Each front wheel of a 540 kg hand-pushed lifter stands ahead of the base plate. This part carries the wheel's two side cheeks under the plate. Distances are from a point 50 mm behind the axle, heights from the plate's underside.

- The plate begins at 65 mm and has M10 threads at 90 and 155 mm, on the wheel's centreline.
- The cheeks' inner faces are 50 mm apart. Each is held by M10 screws at 34 and 122 mm, 17.5 mm below the plate, which reach 17 mm in.
- An upright M8 bumper bolt stands at 18 mm and reaches 12 mm down.
- The wheel's tyre ends 5 mm ahead of the datum point.
- The floor is 55 mm below the plate; leave at least 15 mm free.
- The wheel pushes up with as much as 3.4 kN, its rating.
- 60 a year are needed.

A solid bar does everything here: 50 mm wide to set the cheeks' distance, 35 mm deep and 175 mm long. It leaves 20 mm above the floor. It is sawn from 304 bar, which needs no plating, then counterbored on the mill and tapped in a jig.

The cheeks lever on the bar: their front screws push it up with 3,400 x 172 / 88 = 6.6 kN, 31 mm ahead of the plate's edge. That is 206 N m, or 20 MPa in the bar's full section there, and little more at the first plate screw's hole.

The two plate screws come from below, with their heads sunk in counterbores so that nothing hangs lower than the bar. The rear one sees about 4 kN.

The cheek holes are threaded through the whole width. One drilling then serves the screws of both sides, which reach 17 mm in from each and don't meet. The bumper's thread is blind, 14 mm deep.

CAD program (build123d, mm):

```python
"""Wheel block."""

from build123d import *

PITCH = {3: 0.5, 4: 0.7, 5: 0.8, 6: 1, 8: 1.25, 10: 1.5, 12: 1.75, 16: 2}
CLEAR = {3: 3.4, 4: 4.5, 5: 5.5, 6: 6.6, 8: 9, 10: 11}
SINK = {5: (9.5, 5.5), 6: (11, 6.5), 8: (14, 8.5), 10: (17.5, 10.5)}  # counterbore: diameter, depth
UP = (0, 0, 1)
DOWN = (0, 0, -1)
FAR = (0, 1, 0)
WHEEL_HUB = 50
WHEEL_BLOCK_L = 175
WHEEL_BLOCK_H = 35
WHEEL_BLOCK_BOLTS, CHEEK_BOLTS, SKID_BOLT = (90, 155), (34, 122), 18  # from the block's front end


def frames(points, way):
    """Places at these points, with z pointing that way."""
    return [Plane(tuple(p), z_dir=way).location for p in points]


def drill(points, face, d, depth):
    """Holes into the face that looks this way."""
    with Locations(*frames(points, face)):
        Cylinder(d / 2, depth, align=(Align.CENTER, Align.CENTER, Align.MAX), mode=Mode.SUBTRACT)


def tap(points, face, m, depth):
    """Blind threads; the core hole goes three pitches further."""
    drill(points, face, m, depth)
    drill(points, face, round(m - PITCH[m] + 0.01, 1), depth + 3 * PITCH[m])


def counterbore(points, face, m, depth):
    drill(points, face, CLEAR[m], depth)
    drill(points, face, *SINK[m])


def block(x, y, z, mode=Mode.ADD):
    """A box between these limits."""
    with Locations((sum(x) / 2, sum(y) / 2, sum(z) / 2)):
        Box(abs(x[1] - x[0]), abs(y[1] - y[0]), abs(z[1] - z[0]), mode=mode)


half = WHEEL_HUB / 2
with BuildPart() as piece:
    block((0, WHEEL_BLOCK_L), (-half, half), (-WHEEL_BLOCK_H, 0))
    counterbore([(x, 0, -WHEEL_BLOCK_H) for x in WHEEL_BLOCK_BOLTS], DOWN, 10, WHEEL_BLOCK_H)
    drill([(x, half, -WHEEL_BLOCK_H / 2) for x in CHEEK_BOLTS], FAR, 10, WHEEL_HUB)
    tap([(SKID_BOLT, 0, 0)], UP, 8, 14)

result = piece.part
```
